Background: the upper end of a motion platform's leg hangs on a universal joint. This shaft swivels in the deck's housing and carries the cross pin.

All positions run along the shaft from the pin's axis.
- Two taper roller bearings, 30 × 55 × 17, back to back, with the backs of their inner rings at 62 and 132 mm. A loose 4 mm ring, its bore chamfered by 2.5, lies in front of the first.
- A locknut M30 × 1.5, 9 mm thick, behind the second. The housing's cap begins at 145.5.
- A seal lip for 40 mm runs between 50 and 57.
- The pin turns in two bearings, 42 × 15, 4 mm apart.
- The leg's fork has a gap of 36 mm and is open 42 mm deep. Its cheeks reach 30 mm round the pin's axis, and it swings between 71° and 153° from the shaft.
- Load at the pin, in any direction: 17 kN at the drive's peak, and up to 6.7 kN, reversing, in daily use. A runaway onto the leg's end buffers can bring 47 kN, and more if they go solid; the joints are inspected after any stop on the buffers.
- 180 a year.

This is a cantilever. The front bearing's centre of pressure lies about 66 mm from the pin, so 17 kN sideways gives 17,000 × 66 / 2,651 = 423 MPa in the 30 mm seat. That calls for 42CrMo4, quenched and tempered to at least 650 MPa yield.

A runaway onto the buffers goes past that: 47,000 × 66 / 2,651 = 1,170 MPa, so the shaft can bend. At 900 MPa tensile strength it breaks only at about 900 × 30³ / 6 / 66 = 61 kN, so it should still hold the deck at 47 kN; if the buffers go solid, I can't promise that. After any stop on the buffers the shaft must be checked for straightness, and replaced if it is bent.

The daily 6.7 kN reverses, and makes 6,700 × 60.5 / 2,651 = 153 MPa where the shoulder's radius runs into the seat. The notch raises that about 1.7 times, to 260 MPa at the shoulder's root, where a crack would start. Turned steel of 900 MPa tensile strength stands about 300 MPa, reversing, at this size, so it holds, but with little to spare. The loose ring lets me put the shoulder at 58 mm with a 2.5 mm radius, where the bearing's own 1 mm corner would allow less than half of that.

The front ring sits tight. The rear one slides, so the locknut can set the preload, and between them the shaft is relieved to 29 mm so that the front ring passes easily.

The head is a 64 mm ball with flats 34 mm apart. It leaves 1 mm a side in the fork and swings freely in its throat. One bore takes both pin bearings, with two snap-ring grooves to keep them 4 mm apart. The shaft is turned against a centre, then the eye is milled and bored.

The part in FreeCAD (millimetres):

```python
"""Upper shaft."""

import math
import FreeCAD as App
import Part
from FreeCAD import Vector

RELIEF_W, RELIEF_DEEP = 3, 1.15  # DIN 76 relief of the turned threads
LEAD_IN = 0.5
SHAFT, NECK, SHOULDER, ROOT, COLLAR, NUT_AT = 30, 40, 62, 2.5, 4, 132  # a collar bridges the root radius; abutments of DIN 5418
BEARING_W = 17  # 32006, ISO 355
NUT_T = 9
SHAFT_END = 2
SEAT_TIGHT, WAIST, EYE_TIGHT = 0.02, 0.5, 0.03  # the front cone sits on m6, the rear one slides on h6, the pin's cups sit in P7
EYE_R, EYE_W, EYE_FLAT = 32, 34, 38  # the shaft's head: a ball with two flats
PIN_BEARING_OD = 42  # 32004, ISO 355
CAGE_ROOM = 4  # between the two pin bearings, for their cages
SNAP_T = 1.5
SNAP_GROOVE = 43.2
SNAP_GROOVE_W = 1.6
SNAP_GROOVE_AT = CAGE_ROOM / 2 - SNAP_T + SNAP_GROOVE_W / 2


def bevelled(points):
    """An outline's corners; a third number chamfers that corner."""
    out = []
    for k, (x, y, *size) in enumerate(points):
        if not size:
            out.append((x, y))
            continue
        for other in (points[k - 1], points[(k + 1) % len(points)]):
            way = math.dist((x, y), other[:2])
            out.append((x + (other[0] - x) * size[0] / way, y + (other[1] - y) * size[0] / way))
    return out


def half_section(points):
    """The face of a turned piece, from (radius, z) corners."""
    corners = [Vector(x, 0, z) for x, z in bevelled(points)]
    return Part.Face(Part.makePolygon(corners + corners[:1]))


def shaft_profile():
    """From the threaded end to the neck."""
    r, end, relief = SHAFT / 2, NUT_AT + NUT_T + SHAFT_END, NUT_AT - 1
    rear, front, step = NUT_AT - BEARING_W - 2, SHOULDER + BEARING_W, SHOULDER - COLLAR
    return [(0, end), (r, end, 1.2), (r, relief), (r - RELIEF_DEEP, relief), (r - RELIEF_DEEP, relief - RELIEF_W), (r, relief - RELIEF_W),
            (r, rear), (r - WAIST, rear - 2), (r - WAIST, front + 2), (r + SEAT_TIGHT / 2, front), (r + SEAT_TIGHT / 2, step), (NECK / 2, step, 1), (NECK / 2, 0)]


X = Vector(1, 0, 0)

shaft = half_section([*shaft_profile(), (0, 0)]).revolve(Vector(0, 0, 0), Vector(0, 0, 1), 360)
step = SHOULDER - COLLAR
step_edges = [e for e in shaft.Edges if isinstance(e.Curve, Part.Circle) and abs(e.Curve.Center.z - step) < 0.1]
shaft = shaft.makeFillet(ROOT, [min(step_edges, key=lambda e: e.Curve.Radius)])
shaft = shaft.fuse(Part.makeSphere(EYE_R)).removeSplitter()

for x in (-EYE_W / 2 - 2 * EYE_R, EYE_W / 2):
    shaft = shaft.cut(Part.makeBox(2 * EYE_R, 3 * EYE_R, 3 * EYE_R, Vector(x, -1.5 * EYE_R, EYE_FLAT - 3 * EYE_R)))

eye_r = (PIN_BEARING_OD - EYE_TIGHT) / 2
shaft = shaft.cut(Part.makeCylinder(eye_r, EYE_W, X * (-EYE_W / 2), X))
for side in (-1, 1):
    shaft = shaft.cut(Part.makeCone(eye_r + LEAD_IN, eye_r, LEAD_IN, X * (side * EYE_W / 2), X * -side))
for x in (-SNAP_GROOVE_AT, SNAP_GROOVE_AT):
    shaft = shaft.cut(Part.makeCylinder(SNAP_GROOVE / 2, SNAP_GROOVE_W, X * (x - SNAP_GROOVE_W / 2), X))

result = shaft
Part.show(result)
```
